A gantry crane's legs are bolted at foot and head to box beams 150 mm wide with 10 mm walls, and each joint needs a threaded seat that becomes part of the beam. From the leg's axis, the leg's 20 mm flange has four M20 x 40 bolts at 50 mm across the beam and 135 mm along it, either way; at middle legs two 16 x 40 mm dowels also stand 50 mm to one side and 102 mm along, either way. Cables pass on the axis through a grommet whose rim is 60 mm across. The joint carries about 30 kN down and 5.5 kN m along the beam, indoors, and 60 seats are needed a year.

The beam's 10 mm wall is too thin for an M20 thread, so the seat is a 25 mm S355 plate welded to it. The bolts reach 20 mm into it and stop 5 mm short of the wall. The moment pulls on one pair of bolts with 5.5 / 0.27 = 20 kN, 10 kN each, or about 42 MPa in an M20.

The plate is 180 x 350 mm. That leaves 40 mm from each bolt's centre to the edges, and 15 mm beyond the beam on both sides for the weld. A 70 mm hole clears the grommet's rim by 5 mm all round.

The laser cuts the outline and the cable hole. Welding would pull finished threads and dowel bores out of place, so M20 and 16 mm holes are tapped and reamed afterwards. Every plate gets the dowel bores, though only middle legs use them: one part then serves every joint.

The part in build123d (millimetres):

```python
"""Leg pad."""

from build123d import *

FLANGE = (180, 350)
PAD_T = 25
FLANGE_BOLTS = [(x, y) for x in (-50, 50) for y in (-135, 135)]  # M20
DOWEL = (16, 40)
DOWELS = [(50, -102), (50, 102)]
WAY_D = 50
CUT = Mode.SUBTRACT
BASE = (Align.CENTER, Align.CENTER, Align.MIN)


def oblong(width, height, radius=5, plane=Plane.XY):
    with BuildSketch(plane) as sketch:
        RectangleRounded(width, height, radius)
    return sketch.sketch


def holes(points, diameter, top, bottom=0):
    with Locations(*[(x, y, bottom) for x, y in points]):
        Cylinder(diameter / 2, top - bottom, align=BASE, mode=CUT)


size = FLANGE
thick = PAD_T
bolts = FLANGE_BOLTS
bolt_hole = 20
way = WAY_D + 20
dowel = DOWEL[0]

with BuildPart() as part:
    extrude(oblong(*size, 10), thick)
    holes(bolts, bolt_hole, thick)
    if way:
        holes([(0, 0)], way, thick)
    if dowel:
        holes(DOWELS, dowel, thick)

result = part.part
```
